- The single bolt that clamps a kickstand to a bicycle's chainstays.
- It passes down through a spring washer and an upper jaw, between the stays, into a tapped boss that the fitter cannot see.
- Thread M10 x 1.5; hexagon 14 mm across flats, both set by customers' tools.
- Heights from the lower jaw's face: full thread in the boss from 1.3 to 17.5 mm below it. Above it come 0.5 mm of grip teeth, stays of 14 to 22 mm, then 14.3 mm of jaw and washer.
- At least 12 mm of thread engaged at every stay height.
- Below the boss, 20 mm is free.
- The washer's bore is 10.2 mm.
- Tension 6 kN. Rain and road salt.
- 200,000 a year.

The tallest stays set the length. Head to lower jaw is then 14.3 + 22 + 0.5 = 36.8 mm. Full thread ends 50.5 mm under the head, so 13.7 mm reaches into the boss and 12.4 mm engages. On 14 mm stays the tip sticks out 7.7 mm below the boss, which the room allows.

The last 2.7 mm is a plain pilot, 7.5 mm across. It enters the thread's bore and lines the bolt up before the first turn, so a blind start does not cross the thread.

I cold head it from 23MnB4, trim the hexagon, roll the thread, harden to class 8.8 and zinc plate. 6 kN over 58 mm² is about 103 MPa, far below the class's limit. Under the 7 mm high head is a round bearing face, 13.4 mm across, which keeps the corners off the washer.

The model, in OpenSCAD:

```openscad
// Clamp bolt. The origin is on its axis, in the bearing face under the head,
// not in the lower jaw's face; the tip points to -z.

$fn = 96;

THREAD = 10;
BOLT_LENGTH = 54;
THREAD_END = 50.5;
PILOT_START = 51.3;
PILOT_D = 7.5;
HEX_AF = 14;
HEX_HEIGHT = 7;
HEX_CHAMFER = 0.9;
BEARING_D = 13.4;
BEARING_HEIGHT = 0.6;

eps = 0.01;

// The head's profile before its flats are trimmed.
function bolt_head() =
    let (rim = HEX_AF / sqrt(3) + 0.2, face = BEARING_D / 2)
    [
        [face, 0],
        [face, BEARING_HEIGHT],
        [rim, BEARING_HEIGHT],
        [rim, HEX_HEIGHT - HEX_CHAMFER],
        [face, HEX_HEIGHT],
        [0, HEX_HEIGHT],
    ];

module hexagon() {
    translate([0, 0, -BOLT_LENGTH - eps])
        cylinder(d = 2 * HEX_AF / sqrt(3), h = HEX_HEIGHT + BOLT_LENGTH + 2 * eps, $fn = 6);
}

module bolt() {
    intersection() {
        rotate_extrude()
            polygon(concat(
                [
                    [0, -BOLT_LENGTH],
                    [PILOT_D / 2, -BOLT_LENGTH],
                    [PILOT_D / 2, -PILOT_START],
                    [THREAD / 2, -THREAD_END],
                    [THREAD / 2, 0],
                ],
                bolt_head()
            ));
        hexagon();
    }
}

bolt();
```
